Design the pressure tube of a hydraulic cylinder that helps to carry a robot's arm. Distances are from the tube's rear end.

- Rear: welded to a bottom of 90 mm diameter, whose spigot of 70.9 mm reaches 8 mm in. The bottom's own edge is bevelled 4 mm; the weld must go right through.
- Front: stands 26 mm deep in a manifold's socket of 90.1 mm, from 440 to 466 mm, and is fillet-welded round its mouth.
- Piston: seal and guide ring for a 70 mm bore. They work between 25 and 415 mm and must not meet weld distortion.
- Oil in front of the piston: up to 247 bar in use, 330 bar when the safety disc bursts.
- Behind the piston the room must breathe through a G1/4 filter.
- 200 a year.

The tube must weld well and still give the seal a true bore. S355 cylinder tube does both. Its ends are turned, and the piston's track is ground in one pass.

With 90 mm outside and 70 mm inside the wall is 10 mm. Only the track, from 25 to 415 mm, keeps the 70 mm. Beyond it the bore opens to 71 mm, so metal drawn in by the welds doesn't touch the seal; both weld roots lie 25 mm from the track.

The weakest pressurised section is that relief at the front. At 330 bar its hoop stress is 33 × (45² + 35.5²) / (45² − 35.5²) = 142 MPa, two fifths of yield.

The rear edge keeps a 1 mm land and is bevelled 5 mm along the tube, which makes a V of about 55° with the bottom's bevel. The G1/4 thread sits 16 mm from the end, in the relief, where the seal never passes.

CAD program (build123d, mm):

```python
"""Cylinder barrel. z runs forward from the cylinder's rear pin; the tube's rear end, the brief's datum, lies at z = 70."""

import math
from typing import NamedTuple
from build123d import *

PITCH = {3: 0.5, 4: 0.7, 5: 0.8, 6: 1, 8: 1.25, 10: 1.5, 12: 1.75, 16: 2, 20: 2.5, 24: 3}
G_QUARTER = (13.16, 1.337)  # ISO 228 G1/4
CYLINDER_D = 90
CYLINDER_BORE = 70
BARREL_X = (70, 536)
TRACK_X, RELIEF_D = (95, 485), 71  # the piston's ground track; the bore is wider under the welds, whose roots lie 25 from the track
WELD_LAND = 1
WELD_BEVELS = (4, 5)
VENT_X = 86


def on_y(y, way=1, x=0, z=0):
    return Plane((x, y, z), x_dir=(1, 0, 0), z_dir=(0, way, 0))


def broken(points):
    """The outline with each corner that has a third number chamfered by it."""
    out = []
    for before, point, after in zip(points[-1:] + points[:-1], points, points[1:] + points[:1]):
        if len(point) == 2:
            out.append(point)
            continue
        for other in (before, after):
            share = point[2] / math.dist(point[:2], other[:2])
            out.append((point[0] + (other[0] - point[0]) * share, point[1] + (other[1] - point[1]) * share))
    return out


def outline(points, plane=Plane.XY, radii=None):
    """A flat face through the points; radii rounds all corners (a number) or those of the given indices."""
    face = Face(Wire.make_polygon(broken(list(points))))
    for k, radius in (radii if isinstance(radii, dict) else dict.fromkeys(range(len(points)), radii) if radii else {}).items():
        face = face.fillet_2d(radius, [min(face.vertices(), key=lambda v: math.dist((v.X, v.Y), points[k][:2]))])
    return face.moved(plane.location)


def half(points, radii=None):
    """The half section (r, z) of a round piece."""
    return outline(points, Plane.XZ, radii)


def spun(points, plane=Plane.XY, radii=None, seam=0):
    return Solid.revolve(half(points, radii), 360, Axis.Z).moved(plane.location * Rot(0, 0, seam))


def take(*solids):
    """Takes each solid out of the piece that is being built."""
    for solid in solids:
        add(solid, mode=Mode.SUBTRACT, clean=False)


class Holes(NamedTuple):
    """Holes into a face: "drill", "ream" or "tap", to a depth or through; sink is a counterbore (across, deep); above is what stands over a rough face."""
    face: Plane
    spots: list
    d: float
    depth: float
    kind: str = "drill"
    through: bool = False
    sink: tuple = ()
    pitch: float = 0
    above: float = 0
    point: bool = False  # the drill's point is drawn

    def lead(self):
        return self.pitch or PITCH[self.d]

    def core(self):
        """The drill's diameter and the depth that it reaches."""
        if self.kind == "tap":
            return round((self.d - self.lead()) * 10 + 0.01) / 10, self.depth + (0 if self.through else 2.5 * self.lead())
        return (self.d - (0.25 if self.d > 13 else 0.2), self.depth + (0 if self.through else 0.5)) if self.kind == "ream" else (self.d, self.depth)

    def solids(self):
        (core, deep), top = self.core(), self.above or 0.01
        mouth = [(self.sink[0] / 2, top), (self.sink[0] / 2, -self.sink[1]), (self.d / 2, -self.sink[1])] if self.sink else [(self.d / 2, top)]
        end = [(core / 2, -self.depth), (core / 2, -deep)] if deep > self.depth else []
        cut = spun([(0, top), *mouth, (self.d / 2, -self.depth), *end, (0, -deep - 0.3 * core * self.point)])
        return [cut.moved(self.face.location * Pos(*spot)) for spot in self.spots]


def tapped(face, spots, d, depth, **more):
    return Holes(face, spots, d, depth, "tap", **more)


def machine(*features):
    """Cuts seats, pockets and holes out of the piece that is being built."""
    for feature in features:
        if not isinstance(feature, Holes):
            add(feature.solids(), mode=Mode.SUBTRACT, clean=False)
    if holes := [solid for feature in features if isinstance(feature, Holes) for solid in feature.solids()]:
        add(holes, mode=Mode.SUBTRACT, clean=False)


CENTRE = [(0, 0)]


def turned(section, *features, less=()):
    with BuildPart() as piece:
        revolve(half(section), Axis.Z)
        take(*less)
        machine(*features)
    return piece.part


BORE_R = CYLINDER_BORE / 2
RELIEF_R = RELIEF_D / 2
BARREL = [(RELIEF_R, BARREL_X[0]), (RELIEF_R + WELD_LAND, BARREL_X[0]), (CYLINDER_D / 2, BARREL_X[0] + WELD_BEVELS[1]), (CYLINDER_D / 2, BARREL_X[1], 1), (RELIEF_R, BARREL_X[1], 1.5),
          (RELIEF_R, TRACK_X[1] + 3), (BORE_R, TRACK_X[1]), (BORE_R, TRACK_X[0]), (RELIEF_R, TRACK_X[0] - 3)]
VENT_FACE = on_y(-CYLINDER_D / 2, -1, 0, VENT_X)
BARREL_HOLES = [tapped(VENT_FACE, CENTRE, G_QUARTER[0], 10.5, pitch=G_QUARTER[1], through=True)]  # the room behind the piston breathes through a filter, downward

result = turned(BARREL, *BARREL_HOLES)
```
